The tempo of a clock's organ is held by an air brake: a 5 mm brass pipe, 130 mm long, that carries two vanes on opposite sides and turns at 576 a minute. Design the vane.

Together the two should absorb about 2.2 N mm at that speed. The case wall is 58.5 mm from the pipe's axis. Along the axis the vane may not overhang the pipe, because a pinion sits at one end and a spring at the other.

Whoever sets up the clock must be able to quicken the tempo a little by hand, with no spare parts. It runs indoors, half a minute an hour. Twenty-four vanes a year.

Each vane owes about 1.1 N mm. The drag's torque grows with the fourth power of the radius, so I use nearly all the room: the tip is at 57 mm, 1.4 clear of the wall. With a length of 129 mm and a drag factor of 1.4, ½ x 1.2 x 1.4 x 0.129 x 60.3² x 0.057⁴/4 gives 1.04 N mm. The pair then takes 2.08 N mm instead of 2.2, and the organ runs about 3% fast, as speed goes with the root of the torque. Bending can't slow it, but half a minute of music ends only a second early, and that is close enough.

The trimming decides the material. Mild steel sheet of 0.3 mm can be bent by finger and keeps its new shape. With its outer edge bent back, the vane catches less air and the music quickens.

The blank is a plain rectangle, 60 x 129, cut flat, with 2 mm corners. It starts 3 mm behind the pipe's centre line, so it can lie against the pipe and be soldered along its whole length.

The model, in CadQuery:

```python
"""Fly vane. Its edge is bent back by hand for a quicker tempo.

x runs outward from the pipe's axis, and y back from the case's front; the pipe lies from y = 179.5 to 309.8.
"""

import cadquery as cq

FLY_RADIUS = 57
VANE_Y = (180, 309)
VANE_T = 0.3

result = (
    cq.Workplane("XY")
    .box(FLY_RADIUS + 3, VANE_Y[1] - VANE_Y[0], VANE_T, centered=False)
    .translate((-3, VANE_Y[0], 0))
    .edges("|Z")
    .fillet(2)
)
```
